- Backs the springs of a feeder's pressure lever; when its pin is pulled it swings out 20 degrees and draws the lever off the filament.
- Datum: feed-bolt axis on the feeder's plate; x outward, y forward, z up.
- Pivot: M4 screw at x 21, z -24; the feeder's boss ends at y = -3.2.
- Lever: y -23 to -7, top at z = 22, back at x 26.5. Its 8 mm axle, at x 16.5, z 0, ends at y = -33.
- Springs: 6.2 across, up to 21 N each, at z 17, y -11 and -19, ending at x = 38.5.
- Pin: 4 mm, at x 25, z 30, entering a boss whose face is y = -6.7.
- Feeder body: ends at y = -30; stop face at x = 13, z 25 to 38.
- Open stop: an 11 mm peg on the feeder's plate at x 46, z -4.9, ending at y = -13; the underside of the latch's back lands on it at 20 degrees.
- A motor stands inward of x = -17.
- Worked by thumb. 300 a year.

The springs push between the two ends of the pivot, so one cheek alone would twist. I put a 6 mm cheek behind the lever and a 3.2 mm cheek in front, joined by a solid back that holds the springs in 9.5 mm deep pockets. The pin, 54 mm above the pivot, then holds 42 x 41 / 54 = 32 N.

An arch over the lever's top faces the feeder's stop with 0.6 mm to spare. The thumb can press the latch a little too far, and the pin slides in unloaded.

A 10 mm pocket in the outer cheek surrounds the 8 mm axle. The axle floats there while printing, and is carried along when the latch swings out. The thumb tab reaches to x = 68. A short arm also runs inward along the top of the cheek.

It is ABS, printed on the outer cheek with support under the inner one. The pivot's hole is drilled through both cheeks at once, so they line up.

The part in FreeCAD (millimetres):

```python
"""Right latch."""

import FreeCAD as App
import Part
from FreeCAD import Vector

ROD = 8
FEED_BLOCK_L = 30
FEED_TOP = 38
FILAMENT = (4.9, -15)
ROLLER_X = 16.5
LEVER_W = 16
PIVOT = (21, -24)
PIN = (25, 30)
PIVOT_BORE = 4.1
PIN_BORE = 4.2
OVER_TRAVEL = 0.6
INNER_CHEEK = 3.2
SPRING_X, SPRING_Y, SPRING_Z = (22.5, 38.5), (FILAMENT[1] + 4, FILAMENT[1] - 4), 17
LEVER_ROOM = (FILAMENT[1] - LEVER_W / 2 - 0.3, FILAMENT[1] + LEVER_W / 2 + 0.3)
X = Vector(1, 0, 0)
Y = Vector(0, 1, 0)


def post(d, at, way, length):
    return Part.makeCylinder(d / 2, length, Vector(*at), way)


def outline(points, y, length):
    """Profile of x and z points at y, extruded by length along y."""
    corners = [Vector(x, y, z) for x, z in points]
    wire = Part.makePolygon(corners + corners[:1])
    return Part.Face(wire).extrude(Y * length)


def edges_along_y(shape):
    return [e for e in shape.Edges if e.BoundBox.YLength > 1]


LATCH_STOP = 13
LATCH_Y, LATCH_T = -FEED_BLOCK_L - 0.5, 6

cheek = outline([(15, PIVOT[1] - 6), (27, PIVOT[1] - 6), (42, 8), (42, 42), (-14, 42), (-14, 35), (15, 31)], LATCH_Y, -LATCH_T)
cheek = cheek.makeFillet(1.5, edges_along_y(cheek))

handle = outline([(38, 8), (42, 8), (68, 12), (68, 17), (42, 19), (38, 19)], LATCH_Y + 2, -(LATCH_T + 2))
handle = handle.makeFillet(1.5, [e for e in edges_along_y(handle) if e.CenterOfMass.x > 67])

stop = outline(
    [(29, 8), (42, 8), (42, FEED_TOP), (LATCH_STOP + OVER_TRAVEL, FEED_TOP), (LATCH_STOP + OVER_TRAVEL, 25), (29, 25)],
    LATCH_Y,
    LEVER_ROOM[1] - 0.3 - LATCH_Y,
)
spring_block = Part.makeBox(42 - 29, LEVER_ROOM[1] - LATCH_Y, 22 - 8, Vector(29, LATCH_Y, 8))

# inner cheek: the latch bears on its pivot on both sides of the springs
inner_cheek = outline(
    [(16, -29), (26.5, -29), (31, -3), (31, 8), (42, 8), (42, 22), (29, 22), (23, 8), (22.5, -8), (16, -18)],
    LEVER_ROOM[1],
    INNER_CHEEK,
)

latch = cheek.multiFuse([
    handle,
    stop,
    spring_block,
    inner_cheek,
    post(11, (PIVOT[0], LATCH_Y, PIVOT[1]), Y, LEVER_ROOM[0] - LATCH_Y),
    post(16, (ROLLER_X + 0.6, LATCH_Y, 0), -Y, LATCH_T),
]).removeSplitter()

bores = [
    post(ROD + 2, (ROLLER_X + 0.6, LATCH_Y, 0), -Y, 3.4),  # the axle floats in it, shut in by its floor and the housing's plate
    post(PIVOT_BORE, (PIVOT[0], LATCH_Y - LATCH_T, PIVOT[1]), Y, LATCH_T - LATCH_Y),
    post(PIN_BORE, (PIN[0], LATCH_Y - LATCH_T, PIN[1]), Y, 40),
]
for y in SPRING_Y:
    bores.append(post(6.6, (29, y, SPRING_Z), X, SPRING_X[1] - 29))
for bore in bores:
    latch = latch.cut(bore)

result = latch.removeSplitter()
Part.show(result)
```
